This is the removable rear half of a robot waiter's torso cover. From the floor under the robot's middle (y rearward, z up), it lies 1 mm outside a body shape, which only the skirt fills out, up to z 960, with these half widths/rear depths: z 780: 146/151, 880: 119/115, 940: 106/96, 985: 104/89, 1040: 114/90, 1090: 127/96, 1150: 139/101, 1190: 153/100, 1230: 164/93, 1265: 160/80, 1286: 141/68, 1301: 105/56, 1325: 48/44, 1345: 42/42. The front half meets it at y 0, arms at x ±147. A belt hides the hem, its lower edge through x/z 0/826, 45/836, 88/866, 122/895. Openings serve a 62 mm stop-button cup at x -85, z 1170; a lift-off oval panel 135 x 117 at z 998, with 0.5 mm of room all round; a power button needing 32 mm at z 1273; a neck screw at z 1328; and 2.9 mm collar screws at x ±24, z 1332. At the waist, a flange glued inside at z 968 to 980 is held by two M5 screws, reached through the oval opening. Guests push with 60 N; 200 yearly.

A large, doubly curved cover at 200 a year suits vacuum forming: one pattern, no closed mould. The half opens toward the front, so it draws off the pattern even though the waist is narrower than hip and chest.

I use ABS with a 2.5 mm wall, painted. The inner face keeps the 1 mm over the body, so the painted pieces don't rub where the cover laps the skirt.

The edges are trimmed on the router. At the side seam the half stops 0.4 mm short of the middle, because it must come off for repair. The hem ends 2 mm above the belt's lower edge and is hidden. The neck is cut level at z 1343.

The cup's opening is 62.3 mm, which leaves a 0.15 mm glue line. The power button gets its 32 mm, so its nut doesn't bear here. A 12 mm hole lets a driver reach the neck screw, and two 3.4 mm holes pass the collar screws. These holes are drilled in a jig.

CAD program (FreeCAD, mm):

```python
"""Bodice back."""

import math
import FreeCAD as App
import Part
from FreeCAD import Vector

WALL = 2.5
BOND = 0.15  # glue line of a fitted piece
DRY, DRY_SEAM = 1, 0.4  # room between painted shells that come apart: in a lap, and on each side of a butt seam
BODICE = (DRY, DRY + WALL)  # inner and outer face over the body's pattern
BODY = (  # z, half width, depth in front, depth behind, fullness
    (-15, 272, 276, 300, 2.05), (100, 278, 282, 305, 2.05), (260, 269, 274, 293, 2.05), (380, 251, 256, 270, 2.05),
    (500, 225, 229, 239, 2.05), (600, 199, 203, 209, 2.05), (780, 146, 153, 151, 2.1), (880, 119, 119, 115, 2.15),
    (940, 106, 101, 96, 2.2), (985, 104, 95, 89, 2.3), (1040, 114, 100, 90, 2.4), (1090, 127, 110, 96, 2.5),
    (1150, 139, 117, 101, 2.6), (1190, 153, 112, 100, 2.5), (1230, 164, 99, 93, 2.4), (1265, 160, 79, 80, 2.35),
    (1286, 141, 64, 68, 2.3), (1301, 105, 53, 56, 2.15), (1311, 69, 47, 49, 2.05), (1325, 48, 43, 44, 2),
    (1345, 42, 42, 42, 2), (1368, 42, 42, 42, 2))
NECK_Z = 1343
TORSO_SPAN = (760, 1368)
ARMHOLE_X = 147
BELT_BACK_LOW = ((0, 826), (45, 836), (88, 866), (122, 895), (165, 908))
BELT_LAP = 2  # the belt hangs this far below the bodice
BUTTON_ROOM = 32
BACK_COVER_Z = 998
BACK_COVER_W = 136
BACK_COVER_H = 118
POWER_Z = 1273
STOP_X = -85
STOP_Z = 1170
STOP_CUP_D = 62
NECK_SCREW_Z, NECK_ACCESS = 1328, 12
FORK_SCREW = (24, 1332)
FAR = 2000


def fair_curve(rows):
    """A batten through the rows: gives the row at 0 to 1 of its length."""
    steps = [math.dist(a[:4], b[:4]) for a, b in zip(rows, rows[1:])]
    rates = [[(v - u) / h for u, v in zip(a, b)] for a, b, h in zip(rows, rows[1:], steps)]
    slopes, run = [rates[0], *rates], [0]
    for h in steps:
        run.append(run[-1] + h)
    for _ in range(30):
        inner = [[(k * (3 * p - s) + h * (3 * q - t)) / (2 * (h + k)) for p, q, s, t in zip(a, b, c, d)]
                 for a, b, c, d, h, k in zip(rates, rates[1:], slopes, slopes[2:], steps, steps[1:])]
        slopes = [[(3 * r - s) / 2 for r, s in zip(rates[0], slopes[1])], *inner, [(3 * r - s) / 2 for r, s in zip(rates[-1], slopes[-2])]]

    def row(share):
        k = min(max(sum(r <= share * run[-1] for r in run), 1), len(steps)) - 1
        t, h = (share * run[-1] - run[k]) / steps[k], steps[k]
        return [(1 + 2 * t) * (1 - t) ** 2 * a + t * (1 - t) ** 2 * h * p + t * t * (3 - 2 * t) * b + t * t * (t - 1) * h * q
                for a, b, p, q in zip(rows[k], rows[k + 1], slopes[k], slopes[k + 1])]
    return row


body_row = fair_curve(BODY)


def faired(count, start=0.0, end=1.0):
    return [body_row(start + (end - start) * k / (count - 1)) for k in range(count)]


def body_share(z):
    low, high = 0.0, 1.0
    for _ in range(40):
        middle = (low + high) / 2
        low, high = (middle, high) if body_row(middle)[0] < z else (low, middle)
    return low


def oval(fullness, count):
    """Points round a unit oval: fullness 2 is a circle, 3 nearly a rounded square."""
    turns = [math.pi / 2 + 2 * math.pi * (k + 0.5) / count for k in range(count)]
    return [(math.cos(t) / r, math.sin(t) / r) for t in turns
            for r in [(abs(math.cos(t)) ** fullness + abs(math.sin(t)) ** fullness) ** (1 / fullness)]]


def level_rings(rows, count):
    return [[Vector(half * u, (back if v > 0 else front) * v, z) for u, v in oval(fullness, count)] for z, half, front, back, fullness in rows]


def lofted(rings, out):
    """The solid through the rings, its skin moved outward by out."""
    wires, last = [], len(rings) - 1
    for i, ring in enumerate(rings):
        count, middle = len(ring), sum(ring, Vector()) * (1 / len(ring))
        normals = [(ring[(j + 1) % count] - ring[j - 1]).cross(rings[min(i + 1, last)][j] - rings[max(i - 1, 0)][j]).normalize() for j in range(count)]
        if i == 0:
            way = math.copysign(1, normals[0].dot(ring[0] - middle))
        points = [p + n * (way * out) for p, n in zip(ring, normals)]
        if i in (0, last):
            axis = (ring[0] - middle).cross(ring[count // 4] - middle).normalize() * way
            level = sum((p - middle).dot(axis) for p in points) / count
            points = [p + axis * (level - (p - middle).dot(axis)) for p in points]
        curve = Part.BSplineCurve()
        curve.interpolate(Points=points, PeriodicFlag=True, Parameters=[float(k) for k in range(count + 1)])
        wires.append(Part.Wire([curve.toShape()]))
    return Part.makeLoft(wires, True, False, False, 8)


def torso_skin(out):
    return lofted(level_rings(faired(44, *map(body_share, TORSO_SPAN)), 32), out)


def on_body(x, z):
    """The point on the back of the body's pattern at x and z, and the direction outward."""
    def point(x, z):
        _, half, front, back, fullness = body_row(body_share(z))
        return Vector(x, back * (1 - abs(x / half) ** fullness) ** (1 / fullness), z)
    across = point(x + 1, z) - point(x - 1, z)
    normal = (point(x, z + 1) - point(x, z - 1)).cross(across).normalize()
    return point(x, z), normal


def both_sides(half):
    return [(-x, z) for x, z in half[:0:-1]] + list(half)


def above(half, lift=0):
    """Seen from the front: what lies above a symmetric trim line."""
    points = [Vector(x, 0, z + lift) for x, z in both_sides(half)]
    curve = Part.BSplineCurve()
    curve.interpolate(points)
    rest = Part.makePolygon([points[-1], Vector(points[-1].x, 0, FAR), Vector(points[0].x, 0, FAR), points[0]])
    return Part.Face(Part.Wire([curve.toShape(), *rest.Edges]))


def back_oval():
    middle = Vector(0, 0, BACK_COVER_Z)
    ellipse = Part.Ellipse(middle + Vector(BACK_COVER_W / 2, 0, 0), middle + Vector(0, 0, BACK_COVER_H / 2), middle)
    return Part.Face(Part.Wire([ellipse.toShape()]))


def drill(place, d, depth=20):
    """A drill centred on a place, along its direction."""
    point, normal = place
    return Part.makeCylinder(d / 2, depth, point - normal * (depth / 2), normal)


NECK_ACCESS_AT = (Vector(0, 50, NECK_SCREW_Z), Vector(0, 1, 0))
FORK_FIXINGS = [on_body(s * FORK_SCREW[0], FORK_SCREW[1]) for s in (1, -1)]

# The back of the layer over the torso, above the belt and between the armholes
bodice = above(BELT_BACK_LOW, BELT_LAP).extrude(Vector(0, FAR / 4, 0))
bodice = bodice.common(Part.makeBox(2 * ARMHOLE_X, FAR, NECK_Z, Vector(-ARMHOLE_X, DRY_SEAM, 0)))
bodice = bodice.common(torso_skin(BODICE[1]))
bodice = bodice.cut(torso_skin(BODICE[0]))

bodice = bodice.cut(Part.makeCylinder(STOP_CUP_D / 2 + BOND, FAR / 4, Vector(STOP_X, 0, STOP_Z), Vector(0, 1, 0)))
bodice = bodice.cut(back_oval().extrude(Vector(0, FAR / 4, 0)))
for place in FORK_FIXINGS:
    bodice = bodice.cut(drill(place, 3.4))
bodice = bodice.cut(drill(on_body(0, POWER_Z), BUTTON_ROOM))
bodice = bodice.cut(drill(NECK_ACCESS_AT, NECK_ACCESS, 30))

result = bodice
Part.show(result)
```
